- Two of these form a scissor in front of a drone's telescopic nose leg. They pass the steering to the wheel and let the leg slide.
- Datum: the leg's axis. The scissor's two ends are hinged 34 mm ahead of it, on axes across the aircraft.
- Those axes are 150.4 mm apart with the leg out and 105.4 mm with it in.
- All three pivots are shoulder screws: 6 mm shoulder, 10 mm long, M5 thread. At one end the link turns on a shoulder; at the other it takes the next screw's thread.
- Steering torque: 2.9 N m at most, both ways.
- Dirt and rain; little play wanted.
- Count: 24 a year.

One shape does for both links if each has a plain hole at one end and a thread at the other. I mill it from 7075 bar in two set-ups, tumble it and anodise it. The harder alloy suits the M5 thread and the moving hole.

The holes are 98 mm apart. With the leg fully out, half the distance between the end axes is 75 mm, so the knee still stands 63 mm ahead of them and the scissor can't straighten. The knee is then 97 mm from the leg's axis, and 2.9 N m makes only 30 N sideways.

The link is 9.8 mm thick, so the 10 mm shoulder leaves 0.2 mm of end play. That is more than strength asks: beside the 6.05 mm hole, even the full 2.9 N m would give about 23 MPa. It does keep the steering stiff and gives the thread a good length. The width of 14 mm leaves 4 mm of metal round the hole.

CAD program (CadQuery, mm):

```python
"""Torque link. It turns on a shoulder screw at the origin; the next one is screwed into its far end."""

import cadquery as cq

TORQUE_LINK_L, TORQUE_LINK_W, TORQUE_LINK_T, SHOULDER_BORE = 98, 14, 9.8, 6.05

result = (
    cq.Workplane("XY", origin=(0, 0, -TORQUE_LINK_T / 2))
    .pushPoints([(TORQUE_LINK_L / 2, 0)])
    .slot2D(TORQUE_LINK_L + TORQUE_LINK_W, TORQUE_LINK_W)
    .pushPoints([(0, 0)])
    .circle(SHOULDER_BORE / 2)
    .pushPoints([(TORQUE_LINK_L, 0)])
    .circle(2.5)
    .extrude(TORQUE_LINK_T)
)
```
